Beside each tray of a serving robot, a small fisheye camera checks what lies on it. The part holds that camera in an upright wall panel and finishes the opening.

Datum: the panel's face toward the tray, at the lens's height. x points toward the tray, z up.

- Camera: board 28 × 12 × 2 mm, barrel 8 mm across and 14 mm long, two 2.4 mm holes 22 mm apart along the board, a socket 9 × 5 mm and 6.5 mm high in the middle of its back.
- The lens's front lies at x 3, z 0, and looks 50° down toward the tray. The board's length is level and parallel to the panel.
- Field of view: 90° up and down, 160° across. A lamp in the opposite wall, 19 mm high and centred at x 427, z 0, must not shine in.
- Panel: 2.5 mm thick, with a window 30 wide and 25 high, centred at z 8.
- Camera and part go in together from the tray's side, as the panel is already fitted by then.
- Steam, wiping, no real load.
- 9,000 a year.

The awkward point is the 50° between camera and panel. A moulding takes that angle into its shape, so the camera needs no bracket or adjustment. It is PC-ABS, drawn along the camera's axis and parted along the flange.

The flange is 38 × 33 mm and 1.5 mm thick. It laps the window by 4 mm all round, enough to glue it to the panel and hide the edge.

A round hood, 11.5 mm across at its mouth, rises from the flange round the lens. Cut square to the camera's axis, it stands out above the lens and sinks into the flange below, so it ends level with the lens's front and hides nothing from it. At 50° the 90° view begins 5° below level, which keeps the lamp opposite out of it. Its bore of a little over 8.2 mm takes the barrel.

Behind the flange, two bosses 22 mm apart end 14 mm behind the lens, where the board seats. They are cored for 2.2 mm thread-forming screws. The 28 mm board passes the 30 mm window with the part.

The model, in FreeCAD:

```python
"""Camera bezel."""

import math
import FreeCAD as App
import Part
from FreeCAD import Vector

SIDES = (1, -1)  # left, right
THIN = 2.5  # the panel's thickness
PILOT = {2.2: 1.7, 3.5: 2.7}  # pilot hole for each thread-forming screw
UPRIGHT_X = 216
BAY_SENSORS, BAY_SENSOR_Y = (545, 805, 995), -57  # heights of the tray lamps and cameras
TRAY_CAMERA_X, TRAY_CAMERA_DIP, TRAY_CAMERA_BARREL = -210.5, 50, 14
BEZEL = (38, 33, 1.5)
BEZEL_RISE = 8
MODULE_PITCH = 22


def tan(degrees):
    return math.tan(math.radians(degrees))


def peg(start, end, d, draft):
    """A round boss or hole, d across at its start, that widens by draft toward its end."""
    way = Vector(*end) - Vector(*start)
    return Part.makeCone(d / 2, d / 2 + way.Length * tan(draft), way.Length, Vector(*start), way)


def boss(start, end, screw):
    """A cored boss for a thread-forming screw, from its mouth into the wall."""
    return peg(start, end, 2 * screw + 0.4, 1).cut(peg(start, end, PILOT[screw] + 0.1, -0.5))


def pad(w, h, r, thick):
    """A rounded rectangular plate, centred on the origin, that rises from z = 0."""
    plate = Part.makeBox(w, h, thick, Vector(-w / 2, -h / 2, 0))
    return plate.makeFillet(r, [e for e in plate.Edges if e.BoundBox.ZLength > thick / 2])


def facing(at, out, x):
    """The place at a point whose z points along out."""
    out, x = Vector(*out), Vector(*x)
    return App.Placement(Vector(*at), App.Rotation(x, out.cross(x), out, "ZXY"))


TRAY_CAMERA_PLACE = App.Placement(
    Vector(TRAY_CAMERA_X, BAY_SENSOR_Y, BAY_SENSORS[0]), App.Rotation(Vector(0, 1, 0), TRAY_CAMERA_DIP)
) * facing((0, 0, 0), (1, 0, 0), (0, 1, 0))
BEZEL_SEAT = TRAY_CAMERA_PLACE.inverse() * facing((THIN - UPRIGHT_X, BAY_SENSOR_Y, BAY_SENSORS[0] + BEZEL_RISE), (1, 0, 0), (0, 1, 0))


def make_camera_bezel():
    """A flange that lies on the panel, with a slanted hood round the lens and two bosses behind; z is the camera's axis, from the lens."""
    seat = BEZEL_SEAT.toMatrix()
    # everything behind the flange's middle plane
    behind = Part.makeBox(80, 80, 40, Vector(-40, -40, BEZEL[2] / 2 - 40)).transformed(seat)

    hood = peg((0, 0, 0), (0, 0, -TRAY_CAMERA_BARREL), 11.5, 2).cut(behind)
    bosses = [boss((s * MODULE_PITCH / 2, 0, -TRAY_CAMERA_BARREL), (s * MODULE_PITCH / 2, 0, 0), 2.2).common(behind) for s in SIDES]
    flange = pad(BEZEL[0], BEZEL[1], 4, BEZEL[2]).transformed(seat)

    bezel = flange.multiFuse([hood] + bosses).removeSplitter()
    bezel = bezel.cut(peg((0, 0, 8), (0, 0, -TRAY_CAMERA_BARREL), 8.2, 0.7))
    return bezel.removeSplitter()


result = make_camera_bezel()
Part.show(result)
```
